This is the pivot of a folding arm that carries hoses to a truck's moving mast. It stands upright on a flat steel lug, 12.7 mm thick, with a countersunk 10.5 mm hole that can be reached only from below. Around it turns a PTFE-lined bush, 20 mm bore, 23 mm outside and 11.5 mm long with its flange, which must neither lift off nor be clamped. The pivot takes about 60 N and 20 N m of tilting moment. Play in one pivot may let the far end of a 620 mm arm droop by 5 mm at most. It swings slowly with every reach stroke, indoors and without grease. The yearly need is 600.

Droop sets the fit. A single journal of 19.95 mm would have 0.05 mm of play in a bush of exactly 20 mm. With a 1 mm chamfer at the journal's foot and the bush's own of 0.3 mm at its upper end, 10.2 mm of length would bear, so over 620 mm of arm that is 0.05 / 10.2 × 620 = 3.0 mm. But once pressed into an H7 hole, such a bush measures 19.99 to 20.07 mm. It may also be 0.25 mm short, which would leave only 9.95 mm bearing. At worst the play would be 0.12 mm and the droop 0.12 / 9.95 × 620 = 7.5 mm, which is 2.5 mm too much. The pin is therefore made with two journal sizes, each held to ±0.01 mm over the zinc: 19.96 mm for bushes that measure up to 20.03 mm in place, and 20.00 mm for wider ones. A 20.03 mm plug gauge tells which pin a bush needs, and a dot punched in the head marks the wider pin. The play then stays within 0.08 mm, but with a 1 mm chamfer the droop in a short bush would still be 0.08 / 9.95 × 620 = 4.98 mm, with nothing in hand. The chamfer at the journal's foot is therefore only 0.5 mm. At least 10.45 mm then bears, and the droop is at most 0.08 / 10.45 × 620 = 4.75 mm.

The journal is 12 mm long, 0.5 mm more than the bush's nominal length. A head of 30 mm diameter and 4 mm height is to be pulled down hard and still leave the bush free to turn, while it stops the arm from lifting off. But such bushes vary in length by ±0.25 mm, and on a journal of 11.7 mm one of 11.75 mm would be clamped by 0.05 mm. The 12 mm leave the bush 0.25 to 0.75 mm.

Since only the underside of the lug can be reached, the pin is tapped M10 right through. An M10 × 25 countersunk screw from below engages it by 12.3 mm. At a friction of 0.12 the screw's thread drags the pin round with 0.87 N m for each kN of pull, and the pin's foot grips the lug with hardly more, 0.91 N m. A pin that is round all over might therefore spin before it is tight. The head has two flats for a spanner, 27 mm across, milled before plating; it still overlaps the 23 mm bush.

The forces are small, so mild steel does. The pin is turned from bar in one clamping, so head and journal run true, and then zinc-plated. The model below has the 19.96 mm journal; the wider pin differs only in that diameter and its dot.

CAD program (FreeCAD, mm):

```python
"""Arm pin."""

import FreeCAD as App
import Part
from FreeCAD import Vector


def shaft(d, z0, z1, low=0.5, high=0.5):
    """A diameter's profile with lead-in chamfers; negative ones open a bore."""
    r = d / 2
    return ([(r - low, z0), (r, z0 + abs(low))] if low else [(r, z0)]) + ([(r, z1 - abs(high)), (r - high, z1)] if high else [(r, z1)])


ARM_BUSH = (20, 23, 11.5)
ARM_FLANGE = (30, 1.5)
ARM_JOURNALS = 19.96, 20.00  # for bushes that measure up to 20.03 in place, and for wider ones; each within 0.01 over the zinc
ARM_PIN_FLATS = 27  # across the head, for a spanner
ARM_PIN_L = ARM_BUSH[2] + 4.5  # a head 4 high, and 0.5 of end play, as the bush's length varies by 0.25 either way
ARM_PIN = shaft(ARM_JOURNALS[0], 0, ARM_PIN_L - 4, 0.5, 0) + shaft(ARM_FLANGE[0], ARM_PIN_L - 4, ARM_PIN_L, 0, 1)
ARM_PIN_HOLES = [(10, ARM_PIN_L, Vector(0, 0, 0))]  # diameter, depth, place; tapped right through


def spin(profile):
    """Revolves a half section of (radius, height) about z."""
    points = [Vector(r, 0, z) for r, z in profile]
    face = Part.Face(Part.makePolygon(points + points[:1]))
    return face.revolve(Vector(0, 0, 0), Vector(0, 0, 1), 360)


outside = ARM_PIN

piece = spin(outside + [(0, outside[-1][1]), (0, outside[0][1])])
for d, depth, at in ARM_PIN_HOLES:
    piece = piece.cut(Part.makeCylinder(d / 2, depth, at))

# only the head is wide enough to be cut
flats = Part.makeBox(
    2 * ARM_FLANGE[0], ARM_PIN_FLATS, 3 * ARM_PIN_L,
    Vector(-ARM_FLANGE[0], -ARM_PIN_FLATS / 2, -1.5 * ARM_PIN_L),
)
piece = piece.common(flats)

result = piece
Part.show(result)
```
